Design a 5,000 rpm servo motor's shaft, 5,000 a year. Distances run rearward from the shoulder behind the output end. Ahead of it a coupling or pulley needs 24 k6 x 50 with an 8 x 7 x 40 key, centred at 25, and an M8 centre thread. A seal lies from 1.5 to 8.5, and its lip runs on a 30 mm track at about 6.5. A 30 mm bearing, 16 wide, lies from 14 to 30 and fixes the shaft both ways; a 20 mm bearing, 14 wide, starts at 195. The rotor core, bore 33.97 to 34.04 with a 5.94 wide tongue, lies from 42 to 166 between two 3 mm plates; its length varies slightly. An encoder sits on a 1:10 taper, 12 mm at 224 and 16 long, with an M5 screw. A belt pulls with 1,000 N at the middle of the output end; torque peaks at 43 N m.

The keyway is the weakest place. In the 20 mm circle that fits beneath it, the belt's 20 N m at the keyway's inner end gives 25 MPa of bending and 43 N m gives 27 MPa of shear, together about 54 MPa. Plain C45 carries that, and it can be induction hardened for the seal lip.

Diameters fall from a 39 mm collar toward both ends, so everything slides on from its own side. The first plate stops against the collar. The core's seat is 34.06, at least 0.01 tight on the widest bore, and runs 6 mm past the second plate so that a long core still finds its seat. A 6 mm keyway takes the tongue and runs out toward the rear.

The front bearing is held between a 36 mm shoulder and a circlip groove. The shaft is turned, and its seats and taper are ground between 60 degree centres in both ends.

CAD program (build123d, mm):

```python
"""Shaft. z = 0 at the shoulder behind the output end, and z runs toward the output end: distances rearward are negative here."""

import math
from build123d import *

TAPS = {3: (0.5, 2.5), 4: (0.7, 3.3), 5: (0.8, 4.2), 6: (1, 5), 8: (1.25, 6.8)}  # pitch, core drill
FRONT_BEARING = (30, 62, 16)
FRONT_BEARING_Z = -14
STACK_Z = -42
CORE_BORE = 34
CORE_KEY = (6, 2)
CORE_T, CORE_SHEETS, CORE_PRESS = 0.5, 248, 0.06  # the core's sheet thickness, its number of sheets, and how much larger the seat is than the nominal bore
CORE_L = CORE_SHEETS * CORE_T
BALANCE_T = 3
END_D, END_L, END_THREAD, END_DRILL = 24, 50, 19, 25
CENTRES = {8: 12.2, 5: 7}  # by thread, the 60 degree cones that carry the shaft while it is ground
KEY, KEY_DEPTH, KEY_Z = (8, 7, 40), 4, 25
K_FIT, TIGHT = 0.01, 0.02
KEYWAY_W = KEY[0] - TIGHT  # P9
SHAFT_CLIP = (28.6, 1.5, 1.6)  # DIN 471 30 x 1.5: groove, ring, groove width
ABUTMENT_D, COLLAR_D, COLLAR_L, NECK_D, TAIL_D = 36, 39, 5, 26, 16
REAR_BEARING, REAR_BEARING_Z = (20, 47, 14), -195  # 6204
TAPER_D, TAPER_Z, TAPER_L, TAPER_THREAD, TAPER_DRILL = 12, -224, 16, 14, 18  # 1:10
TAPER_END_D = TAPER_D - TAPER_L / 10
UP, DOWN = (Align.CENTER, Align.CENTER, Align.MIN), (Align.CENTER, Align.CENTER, Align.MAX)


def slope(angle):
    return math.tan(math.radians(angle))


def level(y):
    """A level plane at height y, facing up; its sketch axes are x and -z."""
    return Plane((0, y, 0), x_dir=(1, 0, 0), z_dir=(0, 1, 0))


def outline(corners, plane=Plane.XY):
    """A polygon; a corner with a third number is rounded by it."""
    area = sum(a[0] * b[1] - a[1] * b[0] for a, b in zip(corners, corners[1:] + corners[:1]))
    with BuildSketch(plane) as sketch:
        Polygon(*[c[:2] for c in corners][:: 1 if area > 0 else -1], align=None)
        for x, y, radius in (c for c in corners if len(c) == 3):
            fillet(sketch.vertices().sort_by_distance((x, y, 0))[0], radius)
    return sketch.sketch


def section(corners):
    """Half a section through the axis, from (radius, z) corners."""
    return outline(corners, Plane.XZ)


def drilling(d, depth, thread=0, thread_depth=0):
    """A blind hole that goes down from z = 0 and ends in the drill's point; a thread is drawn at its major diameter."""
    mouth = [(thread / 2, 0), (thread / 2, -thread_depth), (d / 2, -thread_depth)] if thread else [(d / 2, 0)]
    with BuildPart() as hole:
        revolve(section([(0, 0), *mouth, (d / 2, -depth), (0, -depth - d / 2 * slope(20))]), Axis.Z)
    return hole.part


def tapping(thread, thread_depth, depth):
    return drilling(TAPS[thread][1], depth, thread, thread_depth)


CORE_END = STACK_Z - CORE_L
BALANCE_Z = (STACK_Z, CORE_END - BALANCE_T)  # each plate lies from here toward the output end
COLLAR_Z = STACK_Z + BALANCE_T
SEAT_END = BALANCE_Z[1] - 6  # the seat runs on, so that a core which is stacked long still carries its plate
CORE_KEYWAY = (STACK_Z - 0.3, SEAT_END - 4)  # centres of its ends; it runs out toward the rear


def shaft_front():
    """From the output end to the collar."""
    end, seat, bearing = (END_D + K_FIT) / 2, (FRONT_BEARING[0] + K_FIT) / 2, FRONT_BEARING_Z - FRONT_BEARING[2]
    return [(end - 1, END_L), (end, END_L - 1), (end, 0), (seat - 1, 0), (seat, -2), (seat, bearing), (ABUTMENT_D / 2, bearing), (ABUTMENT_D / 2, COLLAR_Z + COLLAR_L),
            (COLLAR_D / 2, COLLAR_Z + COLLAR_L - 1.5), (COLLAR_D / 2, COLLAR_Z)]


def shaft_rear():
    """From the encoder's taper to the collar."""
    seat, core, end = (REAR_BEARING[0] + K_FIT) / 2, (CORE_BORE + CORE_PRESS) / 2, REAR_BEARING_Z - REAR_BEARING[2] - 1
    return [(TAPER_END_D / 2, TAPER_Z - TAPER_L), (TAPER_D / 2, TAPER_Z), (TAPER_D / 2, TAPER_Z + 2), (TAIL_D / 2, TAPER_Z + 4), (TAIL_D / 2, end), (seat - 0.8, end), (seat, end + 0.8),
            (seat, REAR_BEARING_Z), (NECK_D / 2, REAR_BEARING_Z), (NECK_D / 2, SEAT_END), (core - 0.6, SEAT_END), (core, SEAT_END + 2), (core, COLLAR_Z), (COLLAR_D / 2, COLLAR_Z)]


def centre_thread(thread, thread_depth, depth):
    r = CENTRES[thread] / 2
    with BuildPart() as hole:
        add(tapping(thread, thread_depth, depth))
        Cone(0, r, r / slope(30), align=DOWN)
    return hole.part


front, rear = shaft_front(), shaft_rear()
corners = [(0, END_L), *front, *rear[-2::-1], (0, rear[0][1])]
shoulders = [front[2], front[5], rear[7], rear[12]]
with BuildPart() as shaft:
    revolve(section([(*c, 0.4) if c in shoulders else c for c in corners]), Axis.Z)
    with Locations((0, 0, FRONT_BEARING_Z)):
        Cylinder(COLLAR_D / 2, SHAFT_CLIP[2], align=UP, mode=Mode.SUBTRACT)
        Cylinder(SHAFT_CLIP[0] / 2, SHAFT_CLIP[2], align=UP)
    with Locations((0, 0, END_L)):
        add(centre_thread(8, END_THREAD, END_DRILL), mode=Mode.SUBTRACT)
    with Locations(Location((0, 0, rear[0][1]), (180, 0, 0))):
        add(centre_thread(5, TAPER_THREAD, TAPER_DRILL), mode=Mode.SUBTRACT)
    with BuildSketch(level(END_D / 2 - KEY_DEPTH)):
        with Locations((0, -KEY_Z)):
            SlotOverall(KEY[2], KEYWAY_W, rotation=90)
    extrude(amount=KEY[1], mode=Mode.SUBTRACT)
    with BuildSketch(level(CORE_BORE / 2 - CORE_KEY[1])):
        SlotCenterPoint((0, -sum(CORE_KEYWAY) / 2), (0, -CORE_KEYWAY[0]), CORE_KEY[0])
    extrude(amount=2 * CORE_KEY[1], mode=Mode.SUBTRACT)

result = shaft.part
```
